- Needed: 15,000 a year, three to each wooden toy lorry.
- Each stands upright on the load bed and holds a stack of three loose blocks, which a child of three threads on and lifts off.
- Heights are from the bed's top face. The blocks are 12.5 mm thick with 8.2 mm bores, and a short tip should show above the third.
- Below the face is a 7 mm hole, through 11.5 mm of beech and then 13 mm into an MDF beam. The peg is fixed here and also ties bed to beam.
- It must bear 67 N in any direction, including sideways at the tip, and a 0.45 N m twist.
- Drops from 0.9 m; damp wiping.

Sideways pull at the tip governs. The peg is beech, 6.9 mm in diameter: 0.1 mm under its hole for glue, and 1.3 mm under the blocks' bores so that they drop on easily.

Three blocks take 37.5 mm and the tip 4 mm, so 41.5 mm stands free. At the bed, 67 N gives 67 × 41.5 / 32.3 mm³ = 86 MPa. Clear beech breaks at about 105 MPa, so the rod must be straight-grained and free of knots. The reserve is small, and a drop straight on a bare peg can still break it.

The foot goes 11.5 mm through the bed and 12 mm into the beam, leaving 1 mm below for spare glue. That makes 65 mm in all.

It is turned from stock 8 mm rod, half from each end, then sanded, stained and varnished above the foot. Both ends are rounded to 0.8 mm: one leads the blocks on, the other enters the hole.

The part in CadQuery (millimetres):

```python
"""Peg, upright. The foot's lower end is at z = 0, the bed's top face at z = 23.5."""

import cadquery as cq

GLUE_PLAY = 0.1  # in a glued seat or housing
BED_T = 11.5
PEG_TIP = 4
PEG_EDGE_R = 0.8
PEG_IN_BEAM = 12
PEG_SOCKET_D = 7
BLOCK_T = 12.5
STACK = 3
PEG_D = PEG_SOCKET_D - GLUE_PLAY
PEG_H = STACK * BLOCK_T + PEG_TIP
PEG_L = PEG_IN_BEAM + BED_T + PEG_H

peg = (
    cq.Workplane("XY")
    .circle(PEG_D / 2)
    .extrude(PEG_L)
    .faces("<Z or >Z")
    .edges()
    .fillet(PEG_EDGE_R)
)

result = peg
```
